A diffusion pump must tell its instrument when the boiler is hot. A disc thermostat that closes at 140 °C does this, and it needs a flat seat on the round boiler wall, warmed by that wall.

The wall is a stainless tube, 57.15 mm outside, at up to 280 °C. Heights are from the top of the heat shield round its foot. The thermostat's centre is at 23 mm. It has a 17 mm disc and two M3 x 4 screws, one above the other at 24 mm pitch. Provide a spare seat beside it at the same height.

An M4 earth stud will also stand on the outer face, 6.5 mm up and 1 mm behind the pump's axis. Keep an 8 mm circle clear for it.

There is room from 0 to 47 mm in height and 30 mm either side of the axis. The part goes through a furnace at about 800 °C with the tube. The only loads are light tugs from the leads. Yearly quantity: 1,500.

A flat seat on a round tube touches along one line only, which carries little heat and lets the seat rock. I fold the plate into a shallow channel, 54 mm wide and 40.5 mm high. Its legs are 16.8 mm deep, so their tips meet the tube just as the web does. That gives three lines to braze. Whether the seat passes 140 °C at the right moment must be tested.

The plate is 1.9 mm thick and would hold under four turns of an M3 thread. Four 4.2 mm holes, countersunk outside to 6 mm, therefore take swaged threaded bushes.

These bushes stand 2.3 mm out behind the web. At 14.4 mm either side of the centre they clear the tube by about 0.2 mm; nearer the middle they would hit it. The countersinks end 5.8 mm before the bends.

The thermostat's disc sets the plate's width. It reaches 22.9 mm from the centre, and the flat reaches 23.2 mm. A plate 45.5 mm wide would still take the bushes, but its flat would end at 18.95 mm, and almost 4 mm of the disc would hang over the bend, without contact. At 27 mm either side of the axis, the wider plate still fits the room.

304L stands the furnace and expands with the tube. Laser cutting and a press brake need no tool of their own.

The model, in CadQuery:

```python
"""Switch bracket.

The outer face lies at Z = 0 and the legs point to -Z. Y runs up the pump from the
plate's foot, which stands 1 mm above the top of the heat shield. BRACKET_Z and
READY_Z are heights from a level 39.5 mm below that top.
"""

import cadquery as cq
from math import sqrt

BODY_D = 57.15
PLATE_T = 1.9
BRACKET_W, BRACKET_H, BRACKET_Z = 54, 40.5, 40.5
BRACKET_X = -BODY_D / 2 - PLATE_T
BRACKET_LEG = -BRACKET_X - sqrt((BODY_D / 2) ** 2 - (BRACKET_W / 2 - PLATE_T) ** 2)
READY_Y, READY_Z = 14.4, 62.5
BUSH_D, BUSH_HEAD = 4.2, 6
SWITCH_PITCH = 24
BUSHES = [(x, READY_Z - BRACKET_Z + s * SWITCH_PITCH / 2) for x in (READY_Y, -READY_Y) for s in (-1, 1)]

channel = (
    cq.Workplane("XY", origin=(0, 0, -BRACKET_LEG))
    .box(BRACKET_W - 2 * PLATE_T, BRACKET_H, BRACKET_LEG - PLATE_T, centered=(True, False, False))
    .edges("|Y and >Z")
    .fillet(PLATE_T)
)

bracket = (
    cq.Workplane("XY", origin=(0, 0, -BRACKET_LEG))
    .box(BRACKET_W, BRACKET_H, BRACKET_LEG, centered=(True, False, False))
    .edges("|Y and >Z")
    .fillet(2 * PLATE_T)
    .cut(channel)
    .copyWorkplane(cq.Workplane("XY"))
    .pushPoints(BUSHES)
    .cskHole(BUSH_D, BUSH_HEAD, 90)
)

result = bracket
```
